- The fixed, outermost tube of a telescopic strut. Datum: its foot end, on the axis.
- The foot is bonded into a socket of 25.5 mm bore, 26 mm deep.
- Inside slides a 21 mm tube on a plastic foot, with a line of 0.5 mm in the gap. Closed, the foot's back lies at the datum. It travels 216 mm, and 80 mm must then remain from there to the guide lip, which ends 3 mm beyond this tube's mouth.
- A collar of 25.5 mm bore sits on the mouth. It holds a pulley, 8.2 mm across and 2.9 mm wide, whose axle lies 15.25 mm off the tube's axis and 7 mm below the mouth. The line must get from it into the gap.
- A 2.4 mm key enters at that same height, a quarter turn from the pulley, counter-clockwise as seen from the mouth.
- Bending 2 N m. 12 a year.

Drawn 6061-T6 tube of 25.4 mm is a stock size and fits both bores, so I only saw it and cut two openings. A wall of 0.8 mm leaves a 23.8 mm bore and a gap of 1.4 mm round the inner tube, enough for the line.

It is 307 mm long. At full travel the two guides still span 307 + 3 - 216 = 94 mm, more than the 80 asked for.

The pulley cuts through the wall near the mouth. I mill a slot there, 4 mm wide and open at the end, with a rounded bottom 12 mm down. It clears the pulley by more than a millimetre below. The key gets a plain 2.5 mm hole at 300 mm, a quarter turn away.

Slot and hole lie at one height, so that is the weakest section: 2,000 N mm on about 310 mm³ is under 7 MPa.

CAD program (build123d, mm):

```python
"""Outer tube."""

import math
from functools import cache
from build123d import *

SHEET = 3  # all plates and the motor hood
END_Z = 54  # from a joint's centre to the motor box or tip bracket
HOOD_H = 108
HOOD_Z = END_Z + SHEET
FRONT_Z = HOOD_Z + HOOD_H
TUBE_D, TUBE_WALL = (25.4, 21, 17, 13), 0.8  # the gaps leave the line room to run
TUBE_BORE = [d - 2 * TUBE_WALL for d in TUBE_D]
OUTER_L, COLLAR_PITCH, STAGE_STROKE = 307, 22, 216  # the strut doubles its length
FAIRLEAD_T = 2
COLLAR_L = 20
COLLAR_LIP = 3
KEY_AT = 90
KEY_D = 2.5
KEY_PLAY = 0.1
KEY_SPARE = 1
FOOT_FLANGE = {1: 21, 2: 19, 3: 14}
FOOT_PLUG = 9
FOOT_REAM, FOOT_SEAT_DEPTH = 0.2, 10  # the plug's seat is reamed over the tube's raw bore
FOOT_DOWEL_HOLE = 1.55
FOOT_DOWEL_AT = 225
MOUTH_SLOT, MOUTH_ROOM = 4, 3  # in a tube, for its collar's sheave
TUBE_Z = [FRONT_Z + FAIRLEAD_T + sum(FOOT_FLANGE[j] + FOOT_PLUG * (j > 1) for j in range(1, k + 1)) for k in range(4)]  # closed, each foot stands on the one before
TUBE_L = [TUBE_Z[0] + OUTER_L + k * COLLAR_PITCH - TUBE_Z[k] for k in range(4)]
RIDGE_BACK = COLLAR_L / 2 - COLLAR_LIP  # from a tube's mouth to its collar's ridge
UP = (Align.CENTER, Align.CENTER, Align.MIN)
Z = Vector(0, 0, 1)


def polar(radius, degrees, z=0):
    return Vector(radius * math.cos(math.radians(degrees)), radius * math.sin(math.radians(degrees)), z)


def radial(angle, z=0):
    """A plane on a tube's axis that looks outward; its x runs along the tube."""
    return Plane((0, 0, z), x_dir=Z, z_dir=polar(1, angle))


def key_slot(k):
    """The ends of tube k's slot. The lower one is the stop; closed, the feet meet before the upper one does."""
    closed = TUBE_Z[k - 1] + TUBE_L[k - 1] - RIDGE_BACK - TUBE_Z[k]
    return closed - STAGE_STROKE + KEY_PLAY / 2, closed + KEY_SPARE


@cache
def make_tube(k):
    """Each tube lies half a turn from the one round it. Its collar's sheave reaches the gap through a slot in the mouth."""
    ridge = TUBE_L[k] - RIDGE_BACK
    with BuildPart() as tube:
        Cylinder(TUBE_D[k] / 2, TUBE_L[k], align=UP, rotation=(0, 0, 180))
        Hole(TUBE_BORE[k] / 2)
        if k < 3:
            with BuildSketch(radial(0)):
                SlotCenterPoint((TUBE_L[k], 0), (ridge - MOUTH_ROOM, 0), MOUTH_SLOT)
            extrude(amount=TUBE_D[k], mode=Mode.SUBTRACT)
            with Locations(radial(KEY_AT, ridge)):
                Cylinder(KEY_D / 2, TUBE_D[k], align=UP, mode=Mode.SUBTRACT)
        if k > 0:
            low, high = key_slot(k)
            with BuildSketch(radial(KEY_AT + 180)):
                SlotCenterPoint(((low + high) / 2, 0), (high, 0), KEY_D)
            extrude(amount=TUBE_D[k], mode=Mode.SUBTRACT)
            Cylinder((TUBE_BORE[k] + FOOT_REAM) / 2, FOOT_SEAT_DEPTH, align=UP, mode=Mode.SUBTRACT)
            with Locations(radial(FOOT_DOWEL_AT, FOOT_PLUG / 2)):
                Cylinder(FOOT_DOWEL_HOLE / 2, TUBE_D[k], align=UP, mode=Mode.SUBTRACT)
    return tube.part


result = make_tube(0)
```
